Two gears of a servo share one axis. The upper is fast on this pin and turns with it; the lower spins freely on it, at about 16 times its speed. Heights are from the closed end of the lower bush's seat.

- Bushes: 2 mm H7 bores, from 0 to 2.5 and from 11.7 to 14.2 mm, where the upper seat is closed too.
- Lower gear: 2 mm H7 bore, from 2.5 to 5.8 mm.
- Upper gear: 2 mm H7 bore, from 5.8 to 11.5 mm. Its working teeth end at 9.6 mm and mustn't be swollen.
- The upper gear, already on the pin, is lowered through the lower gear.
- Side loads at stall, in the same direction: 309 N at 7.5 mm and 130 N at 10.5 mm.
- Greased. 100,000 a year.

Bending decides the steel. The lower bush carries about 170 N, and 4.6 mm above its middle, where the upper gear begins to stiffen the pin, a 2 mm section sees about 1,000 MPa at stall. Through-hardened 100Cr6 at 60 HRC stands that and gives good journals.

One nominal diameter must be tight in one gear, loose in the other and close in the bushes, so the pin has five lands within 0.045 mm:

- journals of 1.99 mm at both ends, for 0.01 mm of play;
- 1.97 mm under the free gear;
- 1.99 mm through the upper gear's working teeth;
- a press seat of 2.015 mm, 1.8 mm long, above them.

Everything below the press seat passes freely through both bores. At 13.9 mm the pin is 0.3 mm shorter than the space between the closed seats. It is cut and chamfered on a header, hardened, and plunge-ground centreless in one pass, which keeps the lands concentric.

The model, in CadQuery:

```python
"""Centre pin, drawn from its lower end, which stands 0.1 mm above the closed end of the lower bush's seat.

The levels among the constants count from under that bush's flange, 2.2 mm above the closed end.
Gear 1 is the lower gear; pinion 3 and wheel 3 make up the upper one.
"""

import cadquery as cq

BORE_D, JOURNAL_PLAY, JOURNAL_L, PIN_CHAMFER = 2, 0.01, 2.4, 0.2  # all bores are 2 H7
JOURNAL_D = BORE_D - JOURNAL_PLAY
PIN_PRESS = 0.015  # the centre pin is fast in the stub of pinion 3, clear of its working teeth
GEAR_1_PLAY = 0.03  # gear 1 idles on that pin; its bore is reamed before hardening, not honed after it
BUSH_L = 2.2
FLANGE_H = 0.3
END_PLAY = 0.2
BORE_CHAMFER = 0.1
PINION_1_L = 3.3
WHEEL_3_H = 1.9
PINION_3_L = 5.7
GEAR_1_Z = FLANGE_H
GEAR_3_Z = GEAR_1_Z + PINION_1_L
GEARS_TOP = GEAR_3_Z + PINION_3_L
UPPER_BUSH_Z = GEARS_TOP + END_PLAY + FLANGE_H
CENTRE_PIN_Z = GEAR_1_Z - JOURNAL_L
CENTRE_PIN_L = UPPER_BUSH_Z + BUSH_L - END_PLAY - CENTRE_PIN_Z  # the blind seats of its bushes shut it in


def turned(corners):
    """A half section of (radius, height) corners, revolved about z."""
    return cq.Workplane("XZ").polyline(corners).close().revolve(360, (0, 0, 0), (0, 1, 0))


def centre_pin_lands():
    """(diameter, from, to): lower journal, the land of gear 1, the pilot and the seat of pinion 3, upper journal."""
    levels = [GEAR_1_Z - END_PLAY, GEAR_3_Z, GEARS_TOP - WHEEL_3_H, GEARS_TOP - BORE_CHAMFER]
    steps = [0, *[level - CENTRE_PIN_Z for level in levels], CENTRE_PIN_L]
    return list(zip((JOURNAL_D, BORE_D - GEAR_1_PLAY, JOURNAL_D, BORE_D + PIN_PRESS, JOURNAL_D), steps, steps[1:]))


rod = turned([(0, 0), *[(d / 2, z) for d, *ends in centre_pin_lands() for z in ends], (0, CENTRE_PIN_L)])

result = rod.faces("<Z or >Z").edges().chamfer(PIN_CHAMFER)
```
